Between the copper coils and the earthed iron of a motor's stator there has to be insulation, one piece in each of twelve slots. The stack is 50 mm long with a 70 mm bore. Its teeth are 10 mm wide; measured from the axis along a tooth, the slot runs from 36.5 to 49 mm, and its mouth is 3 mm wide. A needle lays 0.95 mm wire through that mouth. The coil leaves 0.25 mm beside each tooth. At both ends the wire turns over a cap that stands 4 mm off the stack. The supply is a 600 V DC link, and resin fills the slot afterwards. The winding may reach 140 °C. A year's motors take 240,000 pieces.

PEN film 0.25 mm thick fills exactly the room beside the tooth. At 600 V it sees 2.4 kV/mm, far below what the film withstands, so handling and heat matter more than voltage. PET is good for about 130 °C and would miss the 140 °C by 10 °C. PEN is good for 155 °C, which leaves 15 °C to spare. It costs more than PET, but a liner takes less than 1 g of it.

The blank is cut with a steel-rule die and folded hot over a form, which keeps the corners set when it is pushed into the slot. It is 56 mm long, so 3 mm stands out at each end for creepage and still stays below the 4 mm caps where the wire turns.

Both edges fold inward as lips, 3.3 mm from the tooth's flank. The tooth tip is 3.2 mm wide there, so the lip covers all of it. Between the two lips 2.86 mm stays open for the needle.

The model, in CadQuery:

```python
"""Slot liner, of PEN film for a winding at 140 C. z is the motor's axis, x runs along the slot's middle, and z = 0 is the liner's end, 3 mm outside the stack."""

import math
import cadquery as cq

STACK_L = 50
TEETH = 12
TOOTH_W, SLOT_FROM, SLOT_TO, SLOT_R = 10, 36.5, 49, 0.5
HALF_PITCH = 180 / TEETH
LINER_T, LINER_OVER, LINER_LIP = 0.25, 3, 3.3  # the lip covers the whole tooth tip
LINER_L = STACK_L + 2 * LINER_OVER


def polar(r, angle):
    return r * math.cos(math.radians(angle)), r * math.sin(math.radians(angle))


def spun(points, angle):
    """Points, turned about the origin."""
    c, s = polar(1, angle)
    return [(x * c - y * s, x * s + y * c) for x, y in points]


def liner_corners(depth):
    """The corners of the liner's face that lies depth inside the slot's wall, from lip to lip."""
    start, end, side = SLOT_FROM + depth, SLOT_TO - depth, TOOTH_W / 2 + depth
    low = spun([(start, TOOTH_W / 2 + LINER_LIP), (start, side), (end, side)], -HALF_PITCH)
    return low + [(end / math.cos(math.radians(HALF_PITCH)), 0)] + [(x, -y) for x, y in low[::-1]]


def round_corners(body, corners, radius):
    """The body with its upright edges at the corners rounded."""
    edges = [
        body.edges(cq.selectors.NearestToPointSelector((x, y, LINER_L / 2))).val()
        for x, y in corners
    ]
    return body.newObject(edges).fillet(radius)


outer = liner_corners(0)
inner = liner_corners(LINER_T)
liner = cq.Workplane("XY").polyline(outer + inner[::-1]).close().extrude(LINER_L)
liner = round_corners(liner, outer[1:-1], SLOT_R)
liner = round_corners(liner, inner[1:-1], SLOT_R - LINER_T)

result = liner
```
